300 a year are needed of a bar that holds the ends of two guide shafts. A 14 kg gas grill slides along these shafts by hand; one bar closes the front of their carrier and one the rear.

- The carrier's two side bars are 25 mm high, with inner faces 272 mm apart.
- The shafts are 12 mm in diameter, with an M5 thread in each end. Their axes lie 80 mm to each side of the middle, at half the side bars' height.
- Both shafts must be set parallel on assembly.
- Down load: 50 N from each shaft.
- End load: a hand pushing the grill against its stops with 100 N, shared by the shafts.
- Heat from the grill, fat and washing water.

The end push decides the thickness, since it bends the bar the weak way. Each shaft gives 50 N at 56 mm from the bar's end, or 2.8 N m. Through a screw hole, a 25 × 4 mm section leaves (25 − 5.5) × 4² / 6 = 52 mm³, so the stress is 54 MPa even if the ends could turn freely. The weight acts on the 25 mm height and adds about 7 MPa.

So it is 25 × 4 mm flat bar in 304 stainless, sawn to 272 mm to fit between the side bars and be welded there. Its height matches theirs.

Two plain 5.5 mm holes, 160 mm apart, take M5 screws into the shaft ends. Their 0.5 mm of play lets the shafts be lined up before tightening. Sawing and drilling are all it needs.

CAD program (FreeCAD, mm):

```python
"""Carrier bar."""

import FreeCAD as App
import Part
from FreeCAD import Vector

CLEAR = {3: 3.4, 4: 4.5, 5: 5.5, 6: 6.6, 8: 9.0}  # ISO 273 clearance holes
SHAFT_X = 80
CARRIER_X = 140
CARRIER_T = 4
CARRIER_H = 25
Y = Vector(0, 1, 0)

bar = Part.makeBox(
    2 * (CARRIER_X - CARRIER_T), CARRIER_T, CARRIER_H,
    Vector(CARRIER_T - CARRIER_X, 0, -CARRIER_H / 2),
)
holes = [Part.makeCylinder(CLEAR[5] / 2, CARRIER_T, Vector(x, 0, 0), Y) for x in (-SHAFT_X, SHAFT_X)]
bar = bar.cut(holes)

result = bar
Part.show(result)
```
